- Rear half of a robot's head cover; comes off for service.
- Origin: middle of the nodding axis, x to the rear, z up.
- Front cover: ends at x = 0, there 242 wide and 270 high, with a rebate inside its edge, 3.5 deep, that leaves 1.3 to 1.4 of wall.
- Head frame: on each side two spacers with M4 threads end 117 out, at x = 66, z = ±30.
- Ears: discs of radius 90 cover each flat side at 121 out. Their wells, up to radius 56, reach inward.
- Stop button: 16 mm, clamped by a panel nut; head 22 across and 2.5 high. It points back and 30° up, easy to hit but not to knock.
- Neck: two legs, outer faces 42 out and 54 wide, enter from below. The head nods 17° each way about them.
- Knocks, and 80 N sideways.
- Quantity: 2,000 a year.

Knocks and a clean white surface call for moulded ABS, 3 mm thick and 2.75 on the flat sides.

The sides stand 121 mm out at the seam and close in by 1° toward the back, so the part leaves its mould rearwards. At the spacers the inner face is then just over 117 mm out and rests on their ends. Four 4.8 mm holes take the screws. They lie 72 mm from the axis, under the 90 mm ears, so none shows.

Openings of 60 mm radius let the ear wells through. The cut-out below runs 76 mm back and about 50 to each side, so the head can nod round the legs.

At the front a lip reaches 3 mm under the other cover and keeps the two level, with a 0.8 mm seam. The button stands on a flat floor in a shallow conical dip, so it ends almost flush. Its hole and the screw holes don't run along the mould's pull, so they are drilled.

CAD program (build123d, mm):

```python
"""Helmet."""

import math
from functools import cache
from build123d import *

WALL = 3
DRAFT, SHUT_OFF = 1, 3
HEAD_GAP = 0.8
LAP = 3  # height of a half-wall lip
M4_LOOSE = 4.8
CREST = 4  # the widest line lies this far past the parting, for draft
HEAD_R = 135
HEAD_HALF = 121
NAPE = 18
HOOD_ROWS = [(0, HEAD_HALF, HEAD_R, 91, -91, -HEAD_R), (-55, 120, 131, 89, -85, -119), (-110, 119, 124, 87, -68, -73)]  # x, half width, crown, upper and lower corner, chin
THROAT, THROAT_TONGUE = (76, 52, 47), (48, 29)  # opening for the yoke: half length, half widths; the tongue between its legs
BUTTON_ANGLE, BUTTON_AT, BUTTON_D = 30, 145, 16
EAR_WELL_R = 50
EAR_OPENING_R = EAR_WELL_R + 10  # in hood and helmet
HELMET_SCREWS = [(66, -30), (66, 30)]
HELMET_SIDE = 2.75
UP = (Align.CENTER, Align.CENTER, Align.MIN)
SLOPE, SHUT_OFF_SLOPE = (math.tan(math.radians(angle)) for angle in (DRAFT, SHUT_OFF))
FAR = 1500


def polar(radius, angle):
    return radius * math.cos(math.radians(angle)), radius * math.sin(math.radians(angle))


def facing(origin, way, x_dir=None):
    return Plane(origin=origin, x_dir=x_dir, z_dir=way).location


def keep_above(plane):
    """Keeps what lies on the plane's upper side."""
    with Locations(plane):
        Box(FAR, FAR, FAR, align=UP, mode=Mode.INTERSECT)


def oval(full, egg, count):
    """Points round a unit oval; full says how square it is across and along, 2 being a circle, and egg widens its upper end."""
    points = []
    for k in range(count):
        x, y = polar(1, 90 + 360 * k / count)
        for _ in range(30):
            shrink = (abs(x) ** full[0] + abs(y) ** full[1]) ** (-1 / max(full))
            x, y = x * shrink, y * shrink
        points.append((x * (1 + egg * y), y))
    return points


def closed_curve(points):
    """Two splines that meet smoothly at the first and the middle point."""
    half, halves = len(points) // 2, []
    for start in (0, half):
        at = [points[(start + k) % len(points)] for k in range(-1, half + 2)]
        halves.append(Edge.make_spline(at[1:-1], [(at[2] - at[0]) / 2, (at[-1] - at[-3]) / 2], parameters=list(range(half + 1)), scale=False))
    return Wire(halves)


def sculpted(rows, wall=0, full=(2, 2), egg=0, count=24):
    """A smooth body along z through rows (z, half x, half y, middle y); with wall, the room inside it."""
    rings = [[Vector(a * x, middle + b * y, z) for x, y in oval(full, egg, count)] for z, a, b, middle in rows]
    sections = []
    for i, ring in enumerate(rings):
        below, above = rings[max(i - 1, 0)], rings[min(i + 1, len(rings) - 1)]
        normals = [(ring[(k + 1) % count] - ring[k - 1]).cross(above[k] - below[k]).normalized() for k in range(count)]
        sink = wall * sum(n.Z for n in normals) / count
        points = [p - Vector(n.X, n.Y) * ((wall - sink * n.Z) / max(1 - n.Z**2, 0.1)) - Vector(0, 0, sink) for p, n in zip(ring, normals)]
        sections.append(closed_curve(points))
    return Solid.make_loft(sections)


def shell(outside, inside):
    with BuildPart() as piece:
        add(outside)
        add(inside, mode=Mode.SUBTRACT)
    return piece.part


HELMET_SEATS = [facing((x, side * (HEAD_HALF - (x - 3) * SLOPE), z), (0, side, 0)) for side in (-1, 1) for x, z in HELMET_SCREWS]
BUTTON = Rot(0, 90 - BUTTON_ANGLE, 0) * Pos(0, 0, BUTTON_AT)


def head_openings():
    """Adds the ways for yoke and ears to the room in the head."""
    (length, middle, end), (reach, half) = THROAT, THROAT_TONGUE
    with BuildPart() as ways:
        with BuildSketch(Plane.XY.offset(-100)) as throat:
            side = [(length, end), (0, middle), (-length, end), (-length, half + 2), (-reach, half)]
            Polygon(*side, *[(x, -y) for x, y in side[::-1]], align=None)
            fillet(throat.vertices().filter_by(lambda v: abs(v.X) > 1), 5)
        extrude(amount=-60)
        Cylinder(EAR_OPENING_R, 3 * HEAD_HALF, rotation=(90, 0, 90))
    add(ways.part)


def head_ball(wall=0):
    rise = HEAD_R - HOOD_ROWS[0][3]
    arc = (HEAD_HALF**2 + rise**2) / (2 * rise)
    heights = [(y, HEAD_R - arc + math.sqrt(arc**2 - y**2)) for y in range(-132, 133, 33)]
    rows = [(y, r + CREST + NAPE * (1 - (y / HEAD_HALF) ** 2), r, 0) for y, r in heights]
    return facing((-CREST, 0, 0), (0, 1, 0), (-1, 0, 0)) * sculpted(rows, wall)


@cache
def helmet_outside():
    with BuildPart() as lip:  # laps under the hood
        add(head_ball(WALL / 2 + 0.2))
        Box(2 * LAP, 2 * HEAD_HALF - 16, FAR, mode=Mode.INTERSECT)
    with BuildPart() as helmet:
        add(head_ball())
        keep_above(Plane.YZ.offset(HEAD_GAP))
        add(lip.part)
        for side in (-1, 1):
            keep_above(Plane((0, side * HEAD_HALF, 0), z_dir=(-SLOPE, -side, 0)))
        with Locations(BUTTON):
            Cone(14, 26, 7, align=UP, mode=Mode.SUBTRACT)
    return helmet.part


@cache
def helmet_inside():
    with BuildPart() as room:
        add(head_ball(WALL))
        for side in (-1, 1):
            keep_above(Plane((0, side * (HEAD_HALF - HELMET_SIDE), 0), z_dir=(-SLOPE, -side, 0)))
        fillet(room.faces().filter_by(GeomType.PLANE).edges(), WALL)
        with Locations(BUTTON * Pos(0, 0, -WALL)):
            Cone(15, 29, 8, align=UP, mode=Mode.SUBTRACT)
        head_openings()
    return room.part


with BuildPart() as helmet:
    add(shell(helmet_outside(), helmet_inside()))
    with Locations(BUTTON):
        Cylinder(BUTTON_D / 2 + 0.25, 4 * WALL, mode=Mode.SUBTRACT)
    with Locations(*HELMET_SEATS):
        Cylinder(M4_LOOSE / 2, 4 * WALL, mode=Mode.SUBTRACT)

result = helmet.part
```
